A robot vacuum's spinning lidar head needs a roof that keeps hands and furniture off it but leaves its view open nearly all round. The datum is the top face of a fixed collar, 77 mm across, on the turret's axis: the head is 56 mm in diameter, its top is at +14 mm, and its beams leave between +0.7 and +7.7 mm. The collar has holes for 2.2 mm screws from below, 34.2 mm from the axis at 30, 150, 210 and 330°, with straight ahead at 270°. Nothing may stand higher than +20 mm, or the robot sticks under sofas, and a person may press on the roof with 50 N. Plan for 60,000 a year.

The view decides the shape: a shallow cap on four thin posts, moulded in one piece. The rim ends at +8.5 mm, just above the beams. The posts are 4.8 mm thick at the foot and hide about 8° each, while front, back and sides stay clear. They merge into the rim's wall, which stiffens them.

I use PC-ABS because it is tougher than plain ABS for a part that knocks against furniture. If one post took all 50 N, it would see 50 / 15.4 mm² = 3.2 MPa. Each has a 12 mm deep pilot hole for its screw.

The cap is 76 mm across and 2 mm thick, with a 2.5 mm rounded edge that slides under furniture. Its top is at +19 mm.

That leaves 3 mm above the spinning head. Under 50 N at the centre the roof sags by 0.7 to 1.7 mm, depending on how firmly the rim holds it, so at least 1.3 mm should remain. A roof 2 mm lower would have only 1 mm of room and could hit the head, by up to 0.7 mm. The top stays 1 mm below the +20 mm limit. The sag still has to be tested.

The model, in FreeCAD:

```python
"""Turret cap. Heights count from the floor: the collar's top face is at z = 83. Straight ahead is -y."""

import FreeCAD as App
import Part
from FreeCAD import Vector
from math import cos, radians, sin, tan


def polar(length, angle):
    return length * cos(radians(angle)), length * sin(radians(angle))


THIN = 2.0
DRAFT = 1.0
TALL_DRAFT = 0.6
SMALL_SCREW = dict(d=2.2, boss=4.8, pilot=1.85, depth=8.2, clear=2.5)
TURRET_TOP = 102  # leaves 3 mm above the lidar head, as the roof can sag by 1.7
TURRET_D = 76
COLLAR_TOP = 83
CAP_LOW = 91.5
CAP_POSTS = [polar(34.2, a) for a in (30, 150, 210, 330)]


def outline(*corners):
    """A polygon; a corner's third number is its radius."""
    points = [Vector(corner[0], 0, corner[1]) for corner in corners]
    edges, ends = [], []
    for i, corner in enumerate(corners):
        point = points[i]
        if len(corner) < 3:
            ends.append((point, point))
            continue
        radius = corner[2]
        back = (points[i - 1] - point).normalize()
        ahead = (points[(i + 1) % len(points)] - point).normalize()
        half = back.getAngle(ahead) / 2
        inward = (back + ahead).normalize()
        start = point + back * (radius / tan(half))
        middle = point + inward * (radius / sin(half) - radius)
        end = point + ahead * (radius / tan(half))
        ends.append((start, end))
    for i, (start, end) in enumerate(ends):
        edges.append(Part.LineSegment(ends[i - 1][1], start).toShape())
        if len(corners[i]) == 3:
            radius = corners[i][2]
            inward = ((start - points[i]) + (end - points[i])).normalize()
            half = (start - points[i]).getAngle(end - points[i]) / 2
            middle = points[i] + inward * (radius / sin(half) - radius)
            edges.append(Part.Arc(start, middle, end).toShape())
    return Part.Face(Part.Wire(edges))


def turned(*corners):
    """A profile (r, z) revolved about z."""
    return outline(*corners).revolve(Vector(0, 0, 0), Vector(0, 0, 1), 360)


def bosses(spots, root, top, screw):
    radius, height = screw["boss"] / 2, root - top
    return [Part.makeCone(radius, radius + height * tan(radians(DRAFT)), height, Vector(x, y, top)) for x, y in spots]


def pilots(spots, top, screw, depth):
    """Blind holes for thread-forming screws."""
    radius = screw["pilot"] / 2
    return [Part.makeCone(radius, radius - depth * tan(radians(TALL_DRAFT)), depth, Vector(x, y, top)) for x, y in spots]


r = TURRET_D / 2
cap = turned((0, TURRET_TOP), (r - 0.4, TURRET_TOP, 2.5), (r, CAP_LOW), (r - THIN, CAP_LOW), (r - THIN - 0.3, TURRET_TOP - THIN, 0.8), (0, TURRET_TOP - THIN))
cap = cap.multiFuse(bosses(CAP_POSTS, TURRET_TOP - 1.5, COLLAR_TOP, SMALL_SCREW)).removeSplitter()
cap = cap.cut(Part.makeCompound(pilots(CAP_POSTS, COLLAR_TOP, SMALL_SCREW, depth=12)))

result = cap
Part.show(result)
```
